- Job: joins the two posts at one side of a small counter and holds them down on a solid plinth. 100 a year.
- Datum: the plinth's top, midway between the posts.
- Posts: steel tube, Ø28 x 1, 303 apart, standing 13 up. Water that gets into them must run out.
- Anchors: one M8 bolt outside each post, 379 apart. Round each bolt a steel tube, Ø16 and 11.5 long, stands on the plinth and takes the clamping force.
- Overhead: the counter's wall ends 15 up and begins 14 inward of the posts' centre line.
- Load: 165 N upward at one post, held by its bolt.
- It may be 70 wide and 480 long; it gets wet when the floor is washed.

Posts and rail are welded, so the rail is mild steel like the tubes, and all of it is powder-coated together afterwards.

Between a post's edge and its bolt, 165 N has a lever of 24 mm: 4 N m. A flat strip 50 wide and 1.5 thick would see 211 MPa, close to its yield of 235. Folding both long edges down makes a channel 12 deep and brings it to about 34 MPa, with no thicker sheet. The flanges end 1 mm above the plinth, so the rail bears only on its tubes and can't rock on an uneven top.

The top face is 13 up, 2 mm below the counter's wall, so the rail can run under it. At 50 wide it gives the posts' welds 11 mm on each side. A Ø6 hole under each post drains it, and Ø9 holes pass the bolts. A length of 425 leaves 23 mm beyond them.

The part in CadQuery (millimetres):

```python
"""Foot rail. Two posts are welded onto it, and beside each an anchor bolt holds it down"""

import cadquery as cq

SIDES = (1, -1)
SHEET = 1.5
CLEAR = {2: 2.2, 2.5: 2.9, 3: 3.4, 4: 4.5, 8: 9}  # clearance holes
FRONT_Y = -195
BACK_Y = 132
PIPE_FOOT = 13
PIPE_Y = (FRONT_Y + 12, BACK_Y - 12)
RAIL = (50, 12)
RAIL_L = 425
ANCHOR_OUT = 38

POST_PITCH = PIPE_Y[1] - PIPE_Y[0]
ANCHOR_Y = [s * (POST_PITCH / 2 + ANCHOR_OUT) for s in SIDES]

width, height = RAIL
toe = PIPE_FOOT - height

# a bent sheet with an inside radius of one thickness
inside = (
    cq.Workplane("XY", origin=(0, 0, toe))
    .box(width - 2 * SHEET, RAIL_L, height - SHEET, centered=(True, True, False))
    .edges("|Y and >Z")
    .fillet(SHEET)
)
piece = (
    cq.Workplane("XY", origin=(0, 0, toe))
    .box(width, RAIL_L, height, centered=(True, True, False))
    .edges("|Y and >Z")
    .fillet(2 * SHEET)
    .cut(inside)
)

piece = (
    piece.faces(">Z")
    .workplane(origin=(0, 0, PIPE_FOOT))
    .pushPoints([(0, s * POST_PITCH / 2) for s in SIDES])
    .hole(6)  # each post drains through these
    .pushPoints([(0, y) for y in ANCHOR_Y])
    .hole(CLEAR[8])
)

result = piece
```
